A spraying drone's folding arm needs an inner member between the hub and the hinge, carrying 93 N of lift that acts 700 mm from the machine's centre. Measured from that centre, the hub clamps it from 90 to 136 mm in a 30 mm bore, with an M3 screw tip entering from above at 113 mm to set its angle; the hinge half takes it in a 30.2 mm socket from 285 mm to a floor at 325 mm, with 4 mm blind rivets from both sides at 292.8 mm. A 9 mm power cable and a 2 mm signal lead pass inside, two of the six arms carry a push-in aerial for a 5 mm hole underneath at 278 mm, and 1,800 pieces are needed a year.

Clamp and socket both ask for a plain 30 mm round, and the cables ask for a hollow one. That is a sawn length of drawn 6061-T6 tube, drilled in a jig and anodised. It is ordered to 30 ± 0.1 mm, for a plain extrusion may run a quarter of a millimetre over and not enter the 30.2 mm socket.

The wall is 1.2 mm. At the clamp's outer edge the lift has a lever of 564 mm, so 52 N m over a section modulus of 752 mm³ gives 70 MPa. The aerial hole is the critical spot, because it lies on the stretched underside: 39 N m gives 52 MPa there, and about three times that at the hole's edge, still below the alloy's yield of some 240 MPa.

The rivet holes, 4.1 mm, go through the sides, where bending stress is least. A 3.2 mm hole on top takes the tip of the locating screw. The length of 237 mm starts 2 mm inboard of the clamp and ends on the socket's floor. All six get the aerial hole, so there is one part to stock. In the four arms without an aerial that hole would stand open, and spray could pass through the tube to the electronics in the hub, so a push-in rubber plug for a 5 mm hole closes each of them, 1,200 plugs a year. Rubber follows the round tube, where a stiff flat head 8 mm across would stand half a millimetre off at its sides. The plug goes in from below once the hinge's locking sleeve is on the tube.

CAD program (OpenSCAD, mm):

```openscad
// Stub: the arm's inner tube. z runs outward from its inner end, which lies 88 mm from the machine's centre; y points up.

$fn = 96;
eps = 0.1;

HINGE_R = 340;
TUBE_D = 30;
TUBE_WALL = 1.2;
RIVET_HOLE = 4.1;
RIVET_HEAD = 8.4;
SADDLE_R = 113;
SADDLE_HOLE = 3.2;
STUB_START = 88;
AERIAL_R = 278;
AERIAL_D = 5;  // a rubber plug closes this hole in the four arms without an aerial
HEAD_L = 14;
SLEEVE_LIP = 3;
SLEEVE_TRAVEL = 26;
SLEEVE_Z = -HEAD_L - SLEEVE_LIP;
SOCKET_FLOOR = 15;
TONGUE_RIVET = SLEEVE_Z - SLEEVE_TRAVEL - RIVET_HEAD / 2;  // from the hinge's face; the rivets' heads stop the hinge's locking sleeve when it is slid back to free the hinge

STUB_L = HINGE_R - SOCKET_FLOOR - STUB_START;

difference() {
    cylinder(d = TUBE_D, h = STUB_L);
    translate([0, 0, -eps])
        cylinder(d = TUBE_D - 2 * TUBE_WALL, h = STUB_L + 2 * eps);

    // rivet holes through both walls
    translate([0, 0, HINGE_R + TONGUE_RIVET - STUB_START])
        rotate([0, 90, 0])
            cylinder(d = RIVET_HOLE, h = 80, center = true);

    // saddle's screw hole, in the top wall only
    translate([0, 0, SADDLE_R - STUB_START])
        rotate([-90, 0, 0])
            cylinder(d = SADDLE_HOLE, h = TUBE_D);

    // aerial's hole, in the bottom wall only
    translate([0, 0, AERIAL_R - STUB_START])
        rotate([90, 0, 0])
            cylinder(d = AERIAL_D, h = TUBE_D);
}
```
